Three thyristor columns at 480 V stand side by side in an upright air duct. Design the duct's fixed front wall, which bears the columns' front halves and ties the phases together in a short circuit. Sizes in mm from the stack's middle; the deck below is at z -871, and the bay is 736 wide.

- Side cheeks: M8 threads at x ±350, z 0 and ±700.
- Column covers, 205.6 x 536 x 12: three abreast at z 375 and at z -375, each bearing about 60 kg.
- At 90 kA an outer column pushes outward with 2 x 10⁻⁷ x 90,000² / 0.206 x 0.615 m = 4.8 kN.
- Copper feeds, 120 wide, pass at x 0 and ±206, out to z ±795.
- Barriers, 12 thick, at x ±103 and ±309: square tabs 50 high at z -750, 0 and 700, ±0.7.
- Hands must reach bolts behind x 0 and ±206 at z -30.
- Two M6 studs enter at (±308, 60). They hold a cover, 650 x 212 x 6, that shuts the hand holes.

We build 40 a year.

The wall touches live columns and has to hold them, so it is 12 mm GPO-3, a glass-polyester laminate that insulates and resists flame. It is routed from one sheet, since joints would weaken the tie between phases.

Each row of three covers shares one window of 618 x 537 mm. The covers stand on its lower edge and against each other. They can push but not pull, so an outer column's outward force goes into the 55 mm strip beside the window, and the forces of the phases largely cancel through the plate. The strip is held at the window's inner end, but at the outer end a notch parts it from the rest of the plate as far as z ±802. Without help from the screws, and free to turn on supports 695 mm apart, it puts 0.614 of the force on the inner one and sees 4800 x 0.614² x 537 / 2 / (12 x 55² / 6) = 80 MPa. The laminate stands about 125.

Notches 126 mm wide carry the windows on to z ±802 for the feeds. The plate is 1742 mm high: it stands on the deck and keeps 69 mm beyond the notches at each end.

Hand holes are 170 x 140 mm. The barriers' slots are 13.5 x 52 mm, which leaves 1 mm above and below a tab, and their corners are drilled out for its square edges. The studs screw into the laminate itself.

The part in build123d (millimetres):

```python
"""Stack frame. The front wall of the duct, which stays in the bay. The three column covers of a tier stand side by side in each window:
it bears the front half of the stack's weight, and ties the phases together in a short circuit."""

from build123d import *

FRAME_T = 3
CLEAR = {4: 4.5, 5: 5.5, 6: 6.6, 8: 9, 10: 11, 16: 17.5}  # clearance holes by thread
RELIEF_D = 6.5
RELIEF_INSET = 1.5
BAR_W = 120
BAR_T = 12
SHEET_PLAY = 1.5
STACK_Z = 1134
COLUMN_PITCH = 206
COLUMNS = (-COLUMN_PITCH, 0, COLUMN_PITCH)
SINK_L = 250
SINK_GAP = 10
PLATE_T = 12
TIER_L, TIER_GAP = 2 * SINK_L + SINK_GAP, 240
TIER_Z = (TIER_GAP + TIER_L) / 2
FEED_RUN_Z = 784
DUCT_W = 728
DUCT_SCREW_X = 350
COLUMN_RIM = 13
COVER_GAP = 1
PLATE_SCREW_ZS = (-700, 0, 700)
HAND_HOLE = (170, 140)
STANDOFF_X = 308
STANDOFF_Z = 60
BARRIER_XS = [(k - 1.5) * COLUMN_PITCH for k in range(4)]
BARRIER_TAB = 50
FRONT_TAB_ZS = (-750, 0, 700)
TAB_PLAY = 2  # in the height of a mortise: barriers and walls each stand on the fan deck, up to 1600 below it
DECK_Z = 260
DUCT_BOTTOM = DECK_Z + FRAME_T - STACK_Z
CUT = Mode.SUBTRACT


def plane_at(axis, at):
    return {"x": Plane.YZ.offset(at), "y": Plane.XZ.offset(-at), "z": Plane.XY.offset(at)}[axis]


def pull(sketch, axis, start, end, mode):
    extrude(sketch, amount=end - start, dir=tuple(float(axis == a) for a in "xyz"), mode=mode)


def pads(axis, start, end, size, at=((0, 0),), r=0, mode=Mode.ADD):
    with BuildSketch(plane_at(axis, start)) as sketch:
        with Locations(*at):
            if r:
                RectangleRounded(*size, r)
            else:
                Rectangle(*size)
    pull(sketch.sketch, axis, start, end, mode)


def windows(axis, start, end, size, at=((0, 0),), r=0):
    pads(axis, start, end, size, at, r, CUT)


def bosses(axis, start, end, d, at=((0, 0),), mode=Mode.ADD):
    with BuildSketch(plane_at(axis, start)) as sketch:
        with Locations(*at):
            Circle(d / 2)
    pull(sketch.sketch, axis, start, end, mode)


def holes(axis, start, end, d, at=((0, 0),)):
    bosses(axis, start, end, d, at, CUT)


def mortises(axis, start, end, size, at):
    """Routed slots, relieved at the corners for what has square edges."""
    windows(axis, start, end, size, at)
    holes(axis, start, end, RELIEF_D, [(u + du, v + dv) for u, v in at for du, dv in corners(size, RELIEF_INSET)])


def about(size, middle=0):
    return middle - size / 2, middle + size / 2


def grid(pitch, count, middle=(0, 0)):
    return [(middle[0] + (i - (count[0] - 1) / 2) * pitch[0], middle[1] + (j - (count[1] - 1) / 2) * pitch[1]) for i in range(count[0]) for j in range(count[1])]


def corners(size, inset, middle=(0, 0)):
    return grid((size[0] - 2 * inset, size[1] - 2 * inset), (2, 2), middle)


def shifted(points, u, v):
    return [(u + a, v + b) for a, b in points]


def standoffs(middle=(0, 0)):
    return shifted([(x, STANDOFF_Z) for x in about(2 * STANDOFF_X)], *middle)


def duct_screws(zs):
    return [(x, z) for x in about(2 * DUCT_SCREW_X) for z in zs]


def barrier_mortises(t, zs):
    mortises("y", 0, t, (PLATE_T + SHEET_PLAY, BARRIER_TAB + TAB_PLAY), [(x, z) for x in BARRIER_XS for z in zs])


feed = FEED_RUN_Z + 1.5 * BAR_T - TIER_Z
with BuildPart() as frame:
    pads("y", 0, PLATE_T, (DUCT_W, -2 * DUCT_BOTTOM))
    windows("y", 0, PLATE_T, (3 * COLUMN_PITCH, TIER_L + 2 * COLUMN_RIM + COVER_GAP), [(0, z + COVER_GAP / 2) for z in about(2 * TIER_Z)], 5)
    windows("y", 0, PLATE_T, (BAR_W + 6, feed), [(x, z) for x in COLUMNS for z in about(2 * TIER_Z + feed)], 10)
    windows("y", 0, PLATE_T, HAND_HOLE, [(x, 0) for x in COLUMNS], 20)
    barrier_mortises(PLATE_T, FRONT_TAB_ZS)
    holes("y", 0, PLATE_T, CLEAR[8], duct_screws(PLATE_SCREW_ZS))
    holes("y", 0, PLATE_T, 6, standoffs())

result = frame.part
```
